When a small sea buoy is set down on a wharf, it rests on two feet and on two lugs of its frame. This is the foot.

- It hangs from a horizontal stainless ring, 6 thick, whose underside is 70 above the ground. The ring has a slot of 24.5 × 6.5 for it, and the joint is permanent.
- It reaches exactly to the ground, level with the lugs.
- Load: 420 N upward, and 210 N in any level direction when the buoy is dragged.
- Crews handle the buoy with bare hands, and ropes pass under it.
- Permanently in sea water. A zinc anode, renewed yearly and connected to the ring through the frame, protects the steel from pitting and crevice corrosion.
- 50 a year.

A flat fin does this job: 316 plate, 6 thick to suit the slot, laser-cut, then tumbled so that no edge cuts a hand or rope.

The worst load is the drag across the plate. If the tenon alone bears it, 210 × 70 = 14.7 N m on 24 × 6² / 6 = 144 mm³ gives 102 MPa, half the yield of 205. Shoulders on a root 70 wide take the upward push, and the foot narrows downward to a tip of radius 10. The round tip has no corner to catch on the ground. One flank is hollow and the other full, and there is an 8 mm hole 44 above the ground.

On top stands a tenon 24 wide and 5 high. It ends 1 below the ring's upper face, which leaves room for a plug weld that finishes flush.

The part in build123d (millimetres):

```python
"""Foot, drawn lying flat: y is the height above the ground, and z runs through the plate's thickness."""

import math
from build123d import *

PLATE_T = 6  # ring and feet
RING_TOP = 76  # the ring's upper face, above the ground
RING_Z = RING_TOP - PLATE_T
TENON_W, TENON_H = 24, 5
FOOT_W = 70
FOOT_TIP, FOOT_TIP_R = (-3, 10), 10
FOOT_FLANKS = ((-19, 46), (25, 25), 55)  # a point on the hollow flank, one on the full flank, and where that ends
FOOT_HOLE = (8, 44)


def polar(radius, angle, about=(0, 0)):
    return about[0] + radius * math.cos(math.radians(angle)), about[1] + radius * math.sin(math.radians(angle))


hollow, full, full_end = FOOT_FLANKS
heel, toe = polar(FOOT_TIP_R, 180, FOOT_TIP), polar(FOOT_TIP_R, -52, FOOT_TIP)
with BuildPart() as foot:
    with BuildSketch():
        with BuildLine():
            Polyline((FOOT_W / 2, full_end), (FOOT_W / 2, RING_Z), (-FOOT_W / 2, RING_Z))
            ThreePointArc((-FOOT_W / 2, RING_Z), hollow, heel)
            ThreePointArc(heel, polar(FOOT_TIP_R, -90, FOOT_TIP), toe)
            ThreePointArc(toe, full, (FOOT_W / 2, full_end))
        make_face()
        with Locations((0, RING_Z + TENON_H / 2)):
            Rectangle(TENON_W, TENON_H)
    extrude(amount=PLATE_T)
    with Locations(FOOT_HOLE):
        Hole(4)

result = foot.part
```
